This part carries a breaker's handle and stretches its main springs. Datum: pivot axis and handle centreline, mm.

- Pivot: two fixed 5.94 mm studs, 15.75 to 18.35 either side of centre. The frame plates between them reach 28.3 out from the pivot and are already riveted up when this part is fitted.
- Spring pin: 3.2 mm necks at radius 29.6, 14.5° to the OFF side. The springs pull it towards the pivot with up to 350 N.
- Reset pin: 4 mm, radius 18.7, 66° to the ON side.
- Handle: its socket, 12.1 × 1.94, runs from 33.3 to 53 out. The hand pushes with up to 120 N at 52.
- ON stop: fixed faces 10.5 to the ON side, 25 to 30 out.
- Room: a drum of radius 33.3, 18.5 either side of centre; only the handle's core may leave it.
- Swing 32°; greased; 60,000 a year.

The part must straddle a finished frame, so I make it a bridge with two legs, stamped and bent in one piece from 2 mm S355. The legs stand 0.45 mm outside the frame plates.

Each leg ends in an open fork, 6.1 mm wide, that drops over its stud. The springs pull towards the pivot and keep it seated, so no fastener is needed. They hold the spring pin in open notches, 3.3 mm wide, in the same way. The reset pin gets closed 4.1 mm holes, because no spring holds it in place.

The bridge's edge lies 10.5 mm from the centreline and is itself the ON stop. Its outer corner runs at a radius of 32.9 mm, just inside the drum.

A tang, 12 × 2 mm, is bent up from the bridge and presses 0.06 mm tight into the handle. At its bend the hand causes 120 × 22 / (12 × 2² / 6) = 330 MPa, just under the steel's 355 MPa. Grease limits wear in forks and notches.

The part in build123d (millimetres):

```python
"""Yoke."""

from contextlib import contextmanager
from math import atan2, degrees
from build123d import *

WIDTH = 105
FIT = 0.1
HALF, SIDES, CUT = WIDTH / 2, (-1, 1), Mode.SUBTRACT
PIN_D = 4
GROOVE_D = 3.2
YOKE_T = 2
YOKE_PIVOT = Vector(75.5, 56.5)
RESET_PIN = Vector(94, 59.2)
HANDLE_ON = 15.5
YOKE_X, YOKE_TOP, YOKE_BRIDGE, YOKE_BEND, ANCHOR_R, ANCHOR_ANGLE, TANG_W, TANG_TOP = 16.2, 31.2, (3.5, 10.5), 2, 29.6, 89, 12, 53
HANDLE_R = 59
YOKE_STUD = (6, 2.6, 4)


def polar(r, angle):
    return Vector(r, 0).rotate(Axis.Z, angle)


def bearing(v):
    return degrees(atan2(v.Y, v.X))


def turned(point, centre, angle):
    return centre + (point - centre).rotate(Axis.Z, angle)


@contextmanager
def extruded(start, end, mode=Mode.ADD, plane=Plane.XY, taper=0):
    """Extrudes the sketch that is drawn inside it from one level over the plane to another."""
    with BuildSketch(mode=Mode.PRIVATE) as sketch:
        yield sketch
    solids = extrude(sketch.sketch, abs(end - start), dir=(0, 0, 1), mode=Mode.PRIVATE).solids()
    if taper:
        solids = [s.draft(s.faces().filter_by(Plane.XY, reverse=True), Plane.XY, taper) for s in solids]
    add([plane.offset(start).location * (s if end > start else s.mirror(Plane.XY)) for s in solids], mode=mode)


def rect(x0, x1, y0, y1, r=0, mode=Mode.ADD):
    with Locations(((x0 + x1) / 2, (y0 + y1) / 2)):
        size = abs(x1 - x0), abs(y1 - y0)
        RectangleRounded(*size, r, mode=mode) if r else Rectangle(*size, mode=mode)


def discs(d, *centres, mode=Mode.ADD):
    with Locations(*centres):
        Circle(d / 2, mode=mode)


def outline(*points, r=0, mode=Mode.ADD):
    with BuildSketch(mode=Mode.PRIVATE) as shape:
        Polygon(*points, align=None)
        if r:
            fillet(shape.vertices(), r)
    add(shape.sketch, mode=mode)


def arm(a, b, width, mode=Mode.ADD):
    with Locations((a + b) / 2):
        SlotCenterToCenter((b - a).length, width, rotation=bearing(b - a), mode=mode)


def both(x):
    return -x, x


def reset_pin(swing):
    return turned(RESET_PIN, YOKE_PIVOT, swing)


def yoke_leg():
    """The main springs hold its fork on the stud, and the anchor pin in its notch."""
    reset, root = reset_pin(HANDLE_ON) - YOKE_PIVOT, YOKE_TOP - YOKE_T - YOKE_BEND
    fork, way = YOKE_STUD[0] + FIT, polar(1, ANCHOR_ANGLE + HANDLE_ON)
    outline((-5.4, -3.5), (5.4, -3.5), reset, (YOKE_BRIDGE[1], root - 3), (YOKE_BRIDGE[1], root), (YOKE_BRIDGE[0], root),
            (YOKE_BRIDGE[0], root - 2.5), (-9.6, root - 2.5), (-7, 20.5))
    arm(Vector(), reset, 8.4)
    with Locations(Rot(Z=bearing(way))):
        rect(ANCHOR_R - 6, ANCHOR_R + 1.8, *both(4), r=1)
    arm(way * (ANCHOR_R + FIT / 2), way * HANDLE_R, GROOVE_D + FIT, CUT)
    arm(Vector(), Vector(0, -fork), fork, CUT)
    discs(PIN_D + FIT, reset, mode=CUT)


outer = YOKE_BEND + YOKE_T
with BuildPart() as yoke:
    with extruded(*YOKE_BRIDGE, plane=Plane.YZ):
        rect(0, YOKE_TOP, *both(YOKE_X + YOKE_T), r=outer)
        rect(0, YOKE_TOP - YOKE_T, *both(YOKE_X), r=YOKE_BEND, mode=CUT)
        rect(0, YOKE_TOP - outer, *both(HALF), mode=CUT)
    for s in SIDES:
        with extruded(s * YOKE_X, s * (YOKE_X + YOKE_T)):
            yoke_leg()
    with extruded(*both(TANG_W / 2)):  # tang for the handle
        rect(-YOKE_T / 2, 20, YOKE_TOP - YOKE_T, 70, r=outer)
        rect(YOKE_T / 2, 20, YOKE_TOP, 70, r=YOKE_BEND, mode=CUT)
        rect(-YOKE_T, YOKE_BRIDGE[1], 0, TANG_TOP, mode=Mode.INTERSECT)

result = yoke.part
```
